A turning sensor head, open to the weather on one side, needs a base that carries everything in it. Measured from the turning axis, with x toward the opening, a hub below it has a 140 mm flange with eight M8 screws on a 113 mm circle, the first at 22.5 degrees. The head's aluminium wall, 700 mm outside, stands on the base. Six 32 mm posts with M10 threads stand at 318 mm radius, at 52, 105, 155, 205, 255 and 308 degrees; they bring down 220 kg from the roof of the head. A sight's yoke stands at x 262 on a foot 110 mm long, 203 mm wide and 6.35 mm thick, with M6 threads 38 mm fore and aft and 65 mm to each side. The sight's own two screws, at x 247 and 50 mm to each side, must be reached from below, through 14 mm holes in that foot. Camera brackets fix at x 115 and 185, y ±133, a video unit on 134 x 170 about x -190. A cable comes up the axis through an M12 x 1.5 gland. Five a year.

The posts stand far outside the hub, so the base is a plate bent round a small flange. Treated as simple strips, 2.16 kN x 248 mm spread over the flange's 440 mm edge gives 1.2 kN·mm per mm. At 9.5 mm thickness that is about 80 MPa at rest. 5052-H32 aluminium yields at roughly twice that, and it welds to the wall.

The disc is laser-cut, 706 mm across, so 3 mm stand out beyond the wall for the weld. The posts' 11 mm holes are countersunk from below. The yoke gets 6.6 mm clearance holes, as its threads are its own. The brackets and the video unit screw down from above into M6 threads in the plate, so they come out without anyone reaching under the head.

Rain that blows in must leave again. Three 14 mm drains lie near the rim, at the sides and the back. The two 14 mm holes for a key to the sight's screws drain only the yoke, as its foot covers them and its own holes open 6.35 mm above the plate. With the opening downhill, water would therefore stand at the front. A fourth 14 mm drain lets it out there, at x 332, y 0, between the foot's edge at x 317 and the wall's inside at x 347. An M12 x 1.5 thread on the axis, drawn as a 12 mm hole but drilled 10.5 mm for the tap, takes the cable gland.

The model, in build123d:

```python
"""Drum floor. Rain that comes in at the opening runs out at four drains near the rim; the holes under the sight's screws drain only the yoke's foot."""

import math
from build123d import *

T10 = 9.53
CLEAR = {3: 3.4, 4: 4.5, 5: 5.5, 6: 6.6, 8: 9, 10: 11, 12: 13.5, 16: 17.5, 20: 22}
DRUM_R = 350
POST_R = 318
POST_ANGLES = (52, 105, 155, 205, 255, 308)
SLEW_PCDS = (113, 187)
TILT_X = 262
YOKE_SCREWS, SIGHT_X = [(x, y) for x in (-38, 38) for y in (-65, 65)], -15
CAMERA_X = 150
CAMERA_Y = 163
BRACKET_FEET = [(-35, -30), (35, -30)]
X = Vector(1, 0, 0)
Z = Vector(0, 0, 1)
LOW, HIGH = (Align.CENTER, Align.CENTER, Align.MIN), (Align.CENTER, Align.CENTER, Align.MAX)


def sin(degrees):
    return math.sin(math.radians(degrees))


def cos(degrees):
    return math.cos(math.radians(degrees))


def polar(r, angles):
    return [(r * cos(a), r * sin(a)) for a in angles]


def bolt_circle(pcd, count, first=0):
    return polar(pcd / 2, [first + 360 * k / count for k in range(count)])


def grid(dx, dy):
    """The four corners of a rectangle about the origin."""
    return [(i * dx / 2, j * dy / 2) for i in (-1, 1) for j in (-1, 1)]


def level(z, up=1):
    """The plane at height z, facing up or down, with x and y unchanged when it faces up."""
    return Plane((0, 0, z), x_dir=X, z_dir=Z * up)


def boss(d, h, points=((0, 0),), plane=Plane.XY, mode=Mode.ADD):
    """Cylinders that stand on the plane; with a negative h they hang under it."""
    with Locations(*(plane.location * Pos(*p) for p in points)):
        Cylinder(d / 2, abs(h), align=LOW if h > 0 else HIGH, mode=mode)


def holes(d, depth, points=((0, 0),), plane=Plane.XY):
    """Holes from the plane along its normal; against it with a negative depth."""
    boss(d, depth, points, plane, Mode.SUBTRACT)


def shifted(points, u, v):
    return [(p[0] + u, p[1] + v, *p[2:]) for p in points]


SLEW_SCREWS = [bolt_circle(pcd, 8, 22.5) for pcd in SLEW_PCDS]
HEAD_POSTS, POST_SINK = polar(POST_R, POST_ANGLES), 22.5
VIDEO_UNIT_X = -190


def post_screw_holes(face):
    with Locations(*on(face, HEAD_POSTS)):
        CounterSinkHole(CLEAR[10] / 2, POST_SINK / 2, counter_sink_angle=90)


SENSORS = {  # size, threads in its base, and lenses as (y, diameter)
    "Sight": ((150, 150, 84), [(0, -50), (0, 50)], [(-42, 54), (9, 40), (51, 34)]),
    "Zoom camera": ((150, 54, 60), [(-40, 0), (40, 0)], [(0, 46)]),
    "Infrared camera": ((110, 54, 56), [(-30, 0), (30, 0)], [(0, 46)]),
}
SIGHT_SCREWS = shifted(SENSORS["Sight"][1], SIGHT_X, 0)
UNITS = {  # case x, y, z, and its sockets along x and y; it stands on a foot plate with four holes
    "Inverter": (220, 300, 110, 3, 2),
    "Power box": (300, 300, 200, 6, 2),
    "Generator converter": (300, 220, 130, 3, 2),
    "DC converter": (220, 160, 80, 3, 2),
    "Fuse box": (260, 200, 90, 6, 4),
    "Computer rack": (483, 520, 300, 10, 3),
    "Drive controller": (220, 160, 70, 3, 3),
    "Coolant header": (250, 180, 150, 4, 4),
    "Service battery": (175, 300, 190, 1, 2),
    "Brake unit": (160, 200, 180, 2, 5),
    "Navigator": (150, 170, 130, 1, 1),
    "Video encoder": (110, 200, 70, 2, 4),
}


def unit_feet(name):
    return grid(UNITS[name][0] + 24, UNITS[name][1] - 30)


FLIP = Rot(180, 0, 0)


def on(plane, points=((0, 0),), w=0, flip=False):
    """Places on a plane, w above it; flipped, they face the other way."""
    return [plane.location * Pos(p[0], p[1], w) * (FLIP if flip else Location()) for p in points]


brackets = [(CAMERA_X + x, s * (CAMERA_Y + y)) for s in (-1, 1) for x, y in BRACKET_FEET]
with BuildPart() as floor:
    boss(2 * DRUM_R + 6, T10)
    holes(12, T10)
    holes(14, T10, polar(300, (90, 180, 270)) + shifted(SIGHT_SCREWS, TILT_X, 0))
    holes(14, T10, [(332, 0)])  # the front drain, between the yoke's foot and the wall
    holes(CLEAR[8], T10, SLEW_SCREWS[0])
    post_screw_holes(level(0, -1))
    holes(CLEAR[6], T10, shifted(YOKE_SCREWS, TILT_X, 0))
    holes(6, T10, brackets + shifted(unit_feet("Video encoder"), VIDEO_UNIT_X, 0))

result = floor.part
```
